Two circuit boards in a servo drive lie 6 mm apart. One carries mains potential on its back, with pin ends up to 2.4 mm long; the other may be touched, so an insulating barrier must stand between them. Measured from the drive's lower front corner (y back, z up), the touchable board covers y 3 to 112 and z 51 to 151.

The mains board's upper rear corner, from about y 84 back and z 97 up, is at safe voltage and holds the plug strip that joins the boards. Above z 49 the mains board reaches forward only to y 19. A wall of the case at z 50, which ends at y 18.8, parts its lower front from the touchable board. In front of y 84, only a spacer stands on the mains board above z 141. Hexagon spacers 5 mm across flats stand at y 62, z 76; y 62, z 146; and y 106, z 112. Signal contacts take up the space in front of y 17, and a USB socket that above z 143. It gets warm in there and the barrier must not feed a fire. Quantity: 20,000 a year.

Air alone across 6 mm, with pins sticking into it, is too easily bridged by a loose strand or a bent lead. A solid sheet stops that. Flame-retardant polycarbonate film 0.5 mm thick is stiff enough to stay flat and takes little of the gap. A steel-rule die cuts it. Four double-sided adhesive foam pads, 8 mm square and 3 mm thick, hold it to the back of the mains board at y 26, z 72; y 26, z 132; y 68, z 128; and y 93, z 66. They keep it 0.6 mm clear of the longest pin ends.

The sheet runs from y 19 to 118 and z 44 to 141. It passes the touchable board's rear edge by 6 mm and its lower edge by 7 mm, which lengthens the way round. In front it stops short of the signal contacts, and at the top short of the USB socket. No mains pin faces the touchable board beyond either edge, and the case's wall guards the lower front.

The upper rear corner is cut away from y 84 and z 97, because the voltage there is safe and the plug strip needs the room. That cut also avoids one spacer, and the top edge avoids another. The third passes through a 6.5 mm hole, clear of its 5.8 mm corners. All six corners are rounded to 2 mm.

The part in OpenSCAD (millimetres):

```openscad
// Barrier sheet, drawn flat: x is the drive's y, y is the drive's z, and z points to the mains board.

$fn = 96;

CONTROL_POSTS = [[62, 146], [62, 76], [106, 112]];
BARRIER_SHEET = [[19, 44], [118, 44], [118, 97], [84, 97], [84, 141], [19, 141]];  // between the mains board's back and the touchable board
SHEET_HOLE_D = 6.5;
LINING_T = 0.5;
CORNER_R = 2;
eps = 0.01;

// A polygon with every corner rounded, inner and outer.
module outline(points, radius) {
    offset(r = radius)
        offset(r = -2 * radius)
            offset(delta = radius)
                polygon(points);
}

module sheet() {
    difference() {
        linear_extrude(LINING_T)
            outline(BARRIER_SHEET, CORNER_R);
        translate([CONTROL_POSTS[1][0], CONTROL_POSTS[1][1], -eps])
            cylinder(d = SHEET_HOLE_D, h = LINING_T + 2 * eps);
    }
}

sheet();
```
